Each arm of a vehicle lift ends in a seat with hinged pads; this is the taller one. Datum: hinge pin axis; x forward, y along the pin, z up, in mm.
- Seat: flat top at z -15, from x -55 to 125, 100 wide.
- Pin: 15.8 diameter, through a fixed 40 diameter boss at the centre.
- A shorter pad shares the pin. Its ears fill |y| 35.5 to 50 and it folds backward.
- Folded forward, this pad must carry a sill no higher than z 20. Flipped up, it must carry a frame at z 120 or more and stay up by itself.
- Load 16.6 kN in either position.
- Knocks, oil and water.
- 1,600 a year.

Ears, a hollow body and a sloped end in one piece suggest a casting, and knocks rule out grey iron, so it is ductile iron, painted black. The sides have 1.5 degrees of draft.

Folded, the pad is 30 mm thick and lies on the seat, its top at z 15. The underside is hollowed to 12 mm walls and an 8 mm skin to save weight; only the end wall, cut by its slope, thins from 12 mm at the skin to about 7.8 mm at the rim.

Its two ears, 13 mm wide, sit between the boss and the other pad's ears. Flipped, the pad swings 98 degrees, 8 past upright, so the load presses it against its stop. The stop is a flat on each heel that lands on the seat. Under a centred load the heels carry about 36 kN on 221 mm², some 165 MPa.

With a length of 140 mm it stands at z 136.5. The end is cut at 8 degrees, so it lies level when the pad is up. The heels are finished flat and the 16 mm pin hole is drilled after casting.

The model, in FreeCAD:

```python
"""High pad."""

from math import radians, sqrt, tan
import FreeCAD as App
import Part
from FreeCAD import Vector

SEAT_T = 10
PAD_W, PAD_H, PAD_FROM, PAD_WALL, PAD_SKIN, PAD_DRAFT, PAD_FLIP, PAD_PIN = 100, 30, 27, 12, 8, 1.5, 98, (16, 106)
HIGH = dict(length=140, ears=(21, 34))
PAD_AXIS, HEEL = SEAT_T + PAD_H / 2, 14.5


def drafted(corners, z, height, draft):
    """A solid that narrows from z on; corners are (x, y, radius), square and anticlockwise."""
    sections = []
    for h in (0, height):
        inset = abs(h) * tan(radians(draft))
        points = [Vector(x, y, z + h) for x, y, _ in corners]
        bends = []
        for i, (_, _, radius) in enumerate(corners):
            p = points[i]
            before = (p - points[i - 1]).normalize()
            after = (points[(i + 1) % len(points)] - p).normalize()
            turn = before.cross(after).z  # 1 at outer corners, -1 at inner ones
            p = p + (after - before) * (inset * turn)
            if radius:
                radius -= inset * turn
            middle = p + (after - before) * (radius * (1 - sqrt(0.5)))
            bends.append((p - before * radius, middle, p + after * radius, radius))
        edges = []
        for i, (start, middle, end, radius) in enumerate(bends):
            edges.append(Part.LineSegment(bends[i - 1][2], start).toShape())
            if radius:
                edges.append(Part.Arc(start, middle, end).toShape())
        sections.append(Part.Wire(edges))
    return Part.makeLoft(sections, True, True)


def pad_casting(pad):
    """A tray with two ears; its end lies level when it stands just past upright."""
    r, (inner, outer), lean = PAD_H / 2, pad["ears"], radians(PAD_FLIP - 90)
    length = pad["length"]
    outline = [
        (length, -PAD_W / 2, 10), (length, PAD_W / 2, 10), (PAD_FROM, PAD_W / 2, 0),
        (PAD_FROM, outer, 3), (-PAD_FROM, outer, 0), (-PAD_FROM, inner, 0), (PAD_FROM, inner, 3),
        (PAD_FROM, -inner, 3), (-PAD_FROM, -inner, 0), (-PAD_FROM, -outer, 0), (PAD_FROM, -outer, 3),
        (PAD_FROM, -PAD_W / 2, 0),
    ]
    tray = drafted(outline, r, -PAD_H, PAD_DRAFT)

    x1, x2, y = PAD_FROM + PAD_WALL, length - PAD_WALL, PAD_W / 2 - PAD_WALL
    pocket = drafted(
        [(x1, -y, 10), (x2, -y, 10), (x2, y, 10), (x1, y, 10)],
        -r, PAD_H - PAD_SKIN, 3,
    )
    top = max(pocket.Faces, key=lambda face: face.CenterOfMass.z)
    pocket = pocket.makeFillet(4, top.Edges)

    heel = HEEL - 0.5
    arc = Part.Arc(
        Vector(-heel, -PAD_W, 0),
        Vector(-heel / sqrt(2), -PAD_W, -heel / sqrt(2)),
        Vector(0, -PAD_W, -heel),
    )
    lines = Part.makePolygon([
        Vector(0, -PAD_W, -heel),
        Vector(PAD_FROM, -PAD_W, -r),
        Vector(length - PAD_H * tan(lean), -PAD_W, -r),
        Vector(length, -PAD_W, r),
        Vector(-HEEL, -PAD_W, r),
        Vector(-heel, -PAD_W, 0),
    ])
    side = Part.Face(Part.Wire([arc.toShape()] + lines.Edges)).extrude(Vector(0, 2 * PAD_W, 0))
    return tray.cut(pocket).common(side)


pad = HIGH

# the heels land flat on the seat
heels = Part.makeBox(
    4 * PAD_W, 2 * PAD_W, PAD_W, Vector(-2 * PAD_W, -PAD_W, PAD_AXIS - SEAT_T)
).rotated(Vector(0, 0, 0), Vector(0, 1, 0), PAD_FLIP - 180)
pin = Part.makeCylinder(PAD_PIN[0] / 2, 2 * PAD_W, Vector(0, -PAD_W, 0), Vector(0, 1, 0))

result = pad_casting(pad).cut(heels).cut(pin).removeSplitter()
Part.show(result)
```
